- Job: press a small loudspeaker against its seat inside a toy's back, so that it can't rattle or fall out when the toy is dropped.
- Datum: the face of the circuit board that lies behind the speaker, on the speaker's axis.
- Speaker: 36 mm across, 9 g. Its rim is 1.2 mm thick and its back face lies 6.3 mm above the datum. Only the rim outside 30.6 mm diameter may be touched.
- Seat: a 36.4 mm bore surrounds the rim from 5.5 mm above the datum.
- Bosses: two, 5.2 mm across, 23 mm either side of the axis, tips 1.2 mm above the datum. Each takes a 2.6 mm thread-forming screw that comes through the board.
- Lead: two 0.8 mm cores, up to 4 mm apart, reach the speaker from one side, about 2.7 mm above the datum.
- Indoors; 100,000 a year.

The speaker must be held all round its rim, while its basket and terminals stay free. A ring does that, and two ears take it to the bosses.

It is one ABS injection moulding, drawn straight out of a two-part mould. The ring is 5.8 mm high, 0.5 mm less than the distance from board to rim. Outside it is 35.8 mm, tapering by 1° so that it enters the 36.4 mm seat. Its bore opens from 32.4 to 32.6 mm, which leaves a bearing edge about 1.5 mm wide and clears the 30.6 mm basket by 1 mm a side.

The ears are 1.2 mm thick and fill the gap between board and boss tips. The screws that hold the board therefore hold the clamp too, and no extra ones are needed. Their holes are 2.8 mm.

The 0.5 mm is for foam. A ring of the full 6.3 mm only just fills its gap, and the ears stop on the boss tips, so with 0.1 mm of tolerance on each of ring, rim and seat the speaker can lie 0.3 mm loose and rattle. A soft open-cell foam ring, 36 mm outside, 31 mm inside and 1 mm thick, is therefore stuck to the back of the rim. The clamp squeezes it to 0.5 mm, and still to 0.8 mm when the gap is at its widest. At the narrowest it is left 0.2 mm, which such foam can take.

A notch 5 mm wide, open toward the speaker, passes the lead. It starts 1.6 mm up, so the ring stays closed at its foot.

The model, in FreeCAD:

```python
"""Speaker clamp."""

import math
import FreeCAD as App
import Part
from FreeCAD import Vector

CLEAR = 2.8
BOSS = 5.2
SPEAKER_D = 36
SPEAKER_RIM = 1.2
SPEAKER_FOAM = 0.5  # the 1 mm foam ring on the back of the rim, as squeezed
SPEAKER_Z = 24.3
CLAMP_BAR = 1.2
BOARD_Z = 16.8
BOARD_HOLE = 23


def pad(x0, x1, y0, y1, z0, z1, draft=1.0):
    """A rectangular prism that narrows from z0 toward z1 by draft (widens, if negative)."""
    gap = (z1 - z0) * math.tan(math.radians(draft))
    return Part.makeLoft([box(x0, x1, y0, y1, z0), box(x0 + gap, x1 - gap, y0 + gap, y1 - gap, z1)], True, True)


def box(x0, x1, y0, y1, z):
    """The outline of a rectangle."""
    return Part.makePolygon([Vector(x0, y0, z), Vector(x1, y0, z), Vector(x1, y1, z), Vector(x0, y1, z), Vector(x0, y0, z)])


def post(x, y, d, z0, z1, draft=0.0):
    """A round post or pin of diameter d at z0 that narrows toward z1 by draft (widens, if negative)."""
    base, end = Vector(x, y, z0), d / 2 - (z1 - z0) * math.tan(math.radians(draft))
    return Part.makeCone(d / 2, end, z1 - z0, base) if draft else Part.makeCylinder(d / 2, z1 - z0, base)


r, h = SPEAKER_D / 2 - 0.1, SPEAKER_Z - SPEAKER_RIM - SPEAKER_FOAM - BOARD_Z
x, y = BOARD_HOLE, (BOSS + 1) / 2
slot = Part.Wire([
    Part.LineSegment(Vector(-x, -y, 0), Vector(x, -y, 0)).toShape(),
    Part.Arc(Vector(x, -y, 0), Vector(x + y, 0, 0), Vector(x, y, 0)).toShape(),
    Part.LineSegment(Vector(x, y, 0), Vector(-x, y, 0)).toShape(),
    Part.Arc(Vector(-x, y, 0), Vector(-x - y, 0, 0), Vector(-x, -y, 0)).toShape(),
])
clamp = Part.Face(slot).extrude(Vector(0, 0, CLAMP_BAR))
for side in (-1, 1):
    clamp = clamp.cut(post(side * BOARD_HOLE, 0, CLEAR, 0, CLAMP_BAR))
clamp = clamp.fuse(post(0, 0, 2 * r, 0, h, 1)).removeSplitter()
clamp = clamp.cut(post(0, 0, 2 * r - 3.4, 0, h, -1))
clamp = clamp.cut(pad(-2.5, 2.5, r - 3, r + 1, 1.6, h + 1, -3))  # the notch passes the lead

result = clamp
Part.show(result)
```
